- Holds one folding rotor arm and its leg on a drone's body. Four per aircraft, 1,600 a year.
- Datum: centre of the hinge shaft, a 5 × 50 mm dowel; x outward, z up.
- The arm's root, 43.4 mm wide and up to z = 40.6, enters as far back as x = -19.7. Its lip leans out by 0.6° from x = 9 at the shaft's level, so that its crown lands at x = 9.4, and it reaches up to z = 44.5. It folds 85° down.
- The arm's latch hooks behind a face at x = 6, z = 41.7.
- Thrust: 4.3 N m, pressing the lip home. Landing: 6.3 N m from the leg, whose tail comes down at z = -4.5, 6 to 9 mm behind the shaft.
- The leg turns on the shaft by its carrier, 13 mm thick. It stands 42° below level and folds 38° further, until the carrier meets the front of the socket's floor.
- A wall of the lower body bears the floor from below, at z = -9, 6.5 to 8.6 mm behind the shaft.
- The arm must swing below 50 Hz; rotors hover at 61 to 71 turns a second.
- Body screws M3 at x = -38, y = ±16 and x = -10.5, y = ±31.2, clamping between z = 11 and 14.
- A connector 33 mm wide enters from behind, z = -9 to -1.2. Two 2.2 mm tapping screws hold its bracket against bosses that end at x = -29.5, y = ±20.3, z = -5.5.
- A third such screw, its head seated at x = -14, z = 31.5 and y = 13.6 or -13.6, refuses an arm of the other hand.
- Outdoors, -30 to +50 °C.

The landing load decides the material. 6.3 N m at about 7.6 mm puts 830 N on the floor and 434 N on each shaft seat, or 38 MPa on 5 × 2.3 mm of wall. Glass-filled nylon takes that, and moulding gives the deep arched room in one piece.

Thrust needs only about 100 N at the stop, 41 mm above the shaft. So only the stop's crown bears, above z = 38; its flanks stand 0.3 mm back. This softer seat keeps the arm's frequency under that of the rotors.

The stop's face runs on round the shaft and ends as the stop of the folded arm. The latch's face slopes by 37°, so that the nose wedges. A 3 mm shelf with two gussets and a 3 mm ear on each flank take the body screws. The shaft's seat is drilled and reamed to 4.96 mm after moulding, so that both walls line up and grip the dowel.

The model, in CadQuery:

```python
"""Socket."""

import math
import cadquery as cq

SIDES = (1, -1)
HINGE_R = 81
ARM_FOLD = 85
LEG_FOLD = 38
LEG_DROP = 42  # the carrier points so far below level
CLEAR = {2: 2.4, 2.2: 2.6, 2.5: 2.9, 3: 3.4}
TAPPING_PILOT = 1.8
RIB_BLEND = 0.8
BODY_BOLT_X, BODY_BOLT_Y = 43, 16  # two screws a socket; this x and RIM_BOLT_X count from the drone's middle, as HINGE_R does
RIM_BOLT_X = 70.5
RIM_BOLT_Y = 31.2
SHAFT_D = 5
PIN_GRIP = 0.04
STOP_X, STOP_LEAN = 9, 0.6  # the stop at the mouth
STOP_CROWN, STOP_RELIEF = 38, 0.3  # only its crown bears: on that and its fingers an arm swings at under 50 Hz either way, dry or damp, below the 61 to 71 turns a second of hover
ARCH = ((25, 16), (23.5, 25), (19, 35), (11.5, 44.5))  # half width and height of the arm's lip
SOCKET_BACK, SOCKET_WALL, SOCKET_FLOOR, SOCKET_FOOT, SOCKET_ROOF = -22.5, 2, -4.5, -9, 41.7
SOCKET_ROOM = ((22.3, 16), (21, 24.3), (16.8, 33.6), (10.6, SOCKET_ROOF))
SHELF_Z, SHELF_T, SHELF_END = 11, 3, BODY_BOLT_X - HINGE_R - 5
LUG_PLAN = ((-21.5, 23.6, 0), (-15, RIM_BOLT_Y + 4.5, 3), (-6, RIM_BOLT_Y + 4.5, 3), (-4.5, 23.6, 0))  # an ear on each flank, level with the shelf
KEY_Y, KEY_Z, KEY_X = 13.6, 31.5, -14
PLUG_HALF = 16.5
PLUG_FRONT = -11.5
PLUG_TOP = -1.2
BRACKET_X, BRACKET_Y, BRACKET_Z = -29.5, 20.3, -5.5
SOCKET_SET = 0.3
SOCKET_DRAFT = 0.5
SLOT_HALF = 7
SLOT_FLOOR = SOCKET_ROOF - 3
SHUT_OFF = 3  # the lean of faces on which the halves of a mould shut
NOSE_X, NOSE_SLOPE = 6, 37  # 8 degrees steeper than the nose's own arc, so that it wedges and locks itself
CARRIER_R = 6.5


def tan(degrees):
    return math.tan(math.radians(degrees))


def polar(r, degrees):
    return r * math.cos(math.radians(degrees)), r * math.sin(math.radians(degrees))


def turned_by(point, degrees):
    return polar(math.hypot(*point), math.degrees(math.atan2(point[1], point[0])) + degrees)


def anticlockwise(corners):
    corners = [(*c, 0)[:3] for c in corners]
    return corners if sum(a[0] * b[1] - b[0] * a[1] for a, b in zip(corners, corners[1:] + corners[:1])) > 0 else corners[::-1]


def bends(corners):
    """Each corner with its blend radius, the ways in and out, and the angle turned there."""
    corners = anticlockwise(corners)
    for before, (x, y, r), after in zip(corners[-1:] + corners, corners, corners[1:] + corners[:1]):
        here = cq.Vector(x, y)
        into, out = (here - cq.Vector(*before[:2])).normalized(), (cq.Vector(*after[:2]) - here).normalized()
        yield here, r, into, out, math.atan2(into.cross(out).z, into.dot(out))


def outline(corners, level):
    """A wire from corners (x, y) or (x, y, blend radius)."""
    blends = []
    for here, r, into, out, turn in bends(corners):
        reach = r * abs(math.tan(turn / 2))
        middle = here + (out - into).normalized() * (r * (1 / math.cos(turn / 2) - 1)) if r else here
        blends.append((here - into * reach, middle, here + out * reach))
    edges = []
    for (start, middle, end), following in zip(blends, blends[1:] + blends[:1]):
        if (end - start).Length > 1e-6:
            edges.append(cq.Edge.makeThreePointArc(start, middle, end))
        edges.append(cq.Edge.makeLine(end, following[0]))
    return cq.Wire.assembleEdges(edges).moved(cq.Location(cq.Vector(0, 0, level)))


def inset(corners, by):
    """The outline with every side moved inward."""
    moved = []
    for here, r, into, out, turn in bends(corners):
        p = here + cq.Vector(-into.y - out.y, into.x + out.x) * (by / (1 + math.cos(turn)))
        moved.append((p.x, p.y, r and max(r - by * math.copysign(1, turn), 0.2)))
    return moved


def creases(part, hollow=True, where=lambda middle: True, least=45):
    """The sharp edges that are to be blended: a piece's inside corners or, if not hollow, the outer edges of a room."""
    solid = part.solids().val()

    def sharp(edge):
        middle = edge.positionAt(0.5)
        if not where(middle):
            return False
        faces = edge.ancestors(solid, "Face").Faces()
        if len(faces) < 2:
            return False
        a, b = (face.normalAt(middle) for face in faces[:2])
        # just beside an inside corner, behind one of its faces, there is material
        return math.degrees(a.getAngle(b)) > least and solid.isInside(middle + (a - b) * 0.01) == hollow

    return part.edges().filter(sharp)


def placed(solid, on):
    return cq.Workplane(obj=solid.moved(cq.Plane.named(on).location))


def slab(corners, a, b, draft=0, on="XY"):
    """An outline drawn out from level a to level b of a plane, narrowing by its draft."""
    first = outline(corners, a)
    if draft:
        last = outline(inset(corners, abs(b - a) * tan(draft)), b)
        return placed(cq.Solid.makeLoft([first, last], True), on)
    return placed(cq.Solid.extrudeLinear(first, [], cq.Vector(0, 0, b - a)), on)


def pad(x0, x1, y0, y1, a, b, draft=0, r=0, on="XY"):
    """A block between two x, two y and two levels, with draft and round corners."""
    return slab([(x0, y0, r), (x1, y0, r), (x1, y1, r), (x0, y1, r)], a, b, draft, on)


def peg(d, a, b, draft=0, at=(0, 0), on="XY"):
    """A boss or hole of diameter d at level a, narrowing by its draft toward level b."""
    foot, way, h = cq.Vector(*at, a), cq.Vector(0, 0, math.copysign(1, b - a)), abs(b - a)
    if draft:
        return placed(cq.Solid.makeCone(d / 2, d / 2 - h * tan(draft), h, foot, way), on)
    return placed(cq.Solid.makeCylinder(d / 2, h, foot, way), on)


ALONG_X, SIDE_VIEW = "YZ", "XZ"  # outlines in (y, z) with levels in x; outlines in (x, z) with levels in -y
ALONG_Y = "ZX"  # outlines in (z, x) with levels in y


def arch(rows, bottom, grow=0):
    half = [(rows[0][0] + 0.4 + grow, bottom), *((y + grow, z + grow * (z == rows[-1][1]), 5) for y, z in rows)]
    return half + [(-p[0], *p[1:]) for p in half[::-1]]


SOCKET_SKIN = arch(ARCH, -14, -SOCKET_SET)


def socket_side():
    """The socket's side view: the stop leans a little, rolls round the shaft, and ends as the stop of the folded arm."""
    lean, end = -STOP_LEAN, -STOP_LEAN - ARM_FOLD
    corner = polar(STOP_X / math.cos(math.radians(ARM_FOLD / 2)), lean - ARM_FOLD / 2)
    foot = turned_by((STOP_X, -6), end)
    return [turned_by((STOP_X, 50), lean), (*corner, STOP_X + 0.6), foot, (foot[0] - 0.5, SOCKET_FOOT), (-60, SOCKET_FOOT + 0.5), (-60, 50)]


def socket_room():
    room = slab(arch(SOCKET_ROOM, -14, 0.05), STOP_X + 1, SOCKET_BACK + SOCKET_WALL, SOCKET_DRAFT, on=ALONG_X)
    folded = lambda z: (-(CARRIER_R + z * math.cos(math.radians(LEG_DROP + LEG_FOLD))) / math.sin(math.radians(LEG_DROP + LEG_FOLD)), z)
    room = room.cut(slab([(-30, SOCKET_FLOOR + 0.2), folded(SOCKET_FLOOR), folded(-15), (-30, -15)], -30, 30, on=SIDE_VIEW))  # floor: the carrier's two stops
    room = creases(room, False, lambda p: p.x < SOCKET_BACK / 2 and p.z > SOCKET_FLOOR - 1).fillet(RIB_BLEND)
    for s in SIDES:  # keying bosses
        room = room.cut(peg(5.6, SOCKET_BACK, KEY_X, 1, at=(s * KEY_Y, KEY_Z), on=ALONG_X))
        room = room.cut(pad(s * KEY_Y, s * 21, KEY_Z - 0.4, KEY_Z + 1.6, SOCKET_BACK, KEY_X - 0.5, 1, on=ALONG_X))
    return room


def socket_windows():
    """What is open toward the back: the connector's way, with room for its plungers, and the slot behind the latch's bar."""
    catch = lambda z: (NOSE_X + 0.04 - (z - SOCKET_ROOF) * tan(NOSE_SLOPE), z)
    return (
        pad(-SLOT_HALF, SLOT_HALF, SLOT_FLOOR, 50, SOCKET_BACK - 1, 8, 3, on=ALONG_X)
        .intersect(slab([(-30, 30), catch(30), catch(50), (-30, 50)], -10, 10, on=SIDE_VIEW))
        .union(pad(-PLUG_HALF - 0.8, PLUG_HALF + 0.8, -12, PLUG_TOP + 0.3, SOCKET_BACK - 1, PLUG_FRONT + 0.1, SHUT_OFF, on=ALONG_X))
        .union(pad(-PLUG_HALF + 1.1, PLUG_HALF - 1.1, -8, 0.4, SOCKET_BACK - 1, SOCKET_BACK + SOCKET_WALL + 0.5, 1, on=ALONG_X))
    )


def socket_moulding():
    socket = slab(SOCKET_SKIN, STOP_X + 1, SOCKET_BACK, SOCKET_DRAFT, on=ALONG_X)
    socket = socket.intersect(slab(socket_side(), -30, 30, on=SIDE_VIEW))
    flanks = [(STOP_X - STOP_RELIEF, -10), (STOP_X + 3, -10), (STOP_X + 3, STOP_CROWN + 3), (STOP_X - STOP_RELIEF, STOP_CROWN - STOP_RELIEF)]
    socket = socket.cut(slab(diagonal(-STOP_LEAN, flanks), -30, 30, on=SIDE_VIEW))  # they stand clear of the arm's lip
    shelf = [(SOCKET_BACK + 0.5, SHELF_Z - 0.2), (SOCKET_BACK + 0.5, SHELF_Z + SHELF_T), (SHELF_END, SHELF_Z + SHELF_T), (SHELF_END, SHELF_Z)]
    socket = socket.union(slab(shelf, -BODY_BOLT_Y - 5, BODY_BOLT_Y + 5, on=SIDE_VIEW))
    for s in SIDES:
        gusset = pad(s * 8.1, s * 10.2, 0, SHELF_Z + 1, SOCKET_BACK + 0.5, SHELF_END + 2, 0.6, on=ALONG_X).intersect(
            slab([(SOCKET_BACK + 0.5, 0.8), (SOCKET_BACK + 0.5, SHELF_Z + 2), (SHELF_END + 3, SHELF_Z + 2), (SHELF_END + 3, SHELF_Z)], -20, 20, on=SIDE_VIEW)
        )
        socket = socket.union(gusset)
        socket = socket.union(peg(5.6, SOCKET_BACK + 0.5, BRACKET_X, 1, at=(s * BRACKET_Y, BRACKET_Z), on=ALONG_X))
        grow = (RIM_BOLT_Y - 20) * tan(SOCKET_DRAFT)
        ear = slab([(x, s * y, r) for x, y, r in LUG_PLAN], SHELF_Z - 1, SHELF_Z + SHELF_T + 1).intersect(
            pad(SHELF_Z - grow, SHELF_Z + SHELF_T + grow, -30, 0, s * 20, s * 40, SOCKET_DRAFT, on=ALONG_Y)
        )
        socket = socket.union(ear)
    socket = creases(socket, where=lambda p: 0 < p.z < SHELF_Z + 2 * SHELF_T).fillet(RIB_BLEND)  # shelf, gussets and ears
    socket = socket.cut(socket_room()).cut(socket_windows())
    for s in SIDES:
        socket = (
            socket.cut(peg(TAPPING_PILOT, KEY_X, KEY_X - 7.2, at=(s * KEY_Y, KEY_Z), on=ALONG_X))
            .cut(peg(TAPPING_PILOT, BRACKET_X, BRACKET_X + 7, at=(s * BRACKET_Y, BRACKET_Z), on=ALONG_X))
            .cut(peg(CLEAR[3], SHELF_Z - 1, SHELF_Z + 5, at=(BODY_BOLT_X - HINGE_R, s * BODY_BOLT_Y)))
        )
    return socket


def make_socket():
    socket = socket_moulding()
    socket = socket.cut(peg(SHAFT_D - PIN_GRIP, -30, 30, on=SIDE_VIEW))  # the shaft is pressed in, and the lower body's cheeks shut it in
    for s in SIDES:
        socket = socket.cut(peg(CLEAR[3], SHELF_Z - 1, SHELF_Z + 5, at=(RIM_BOLT_X - HINGE_R, s * RIM_BOLT_Y)))
    return socket


def diagonal(way, corners):
    return [(*turned_by(c[:2], way), *c[2:]) for c in corners]


result = make_socket()
```
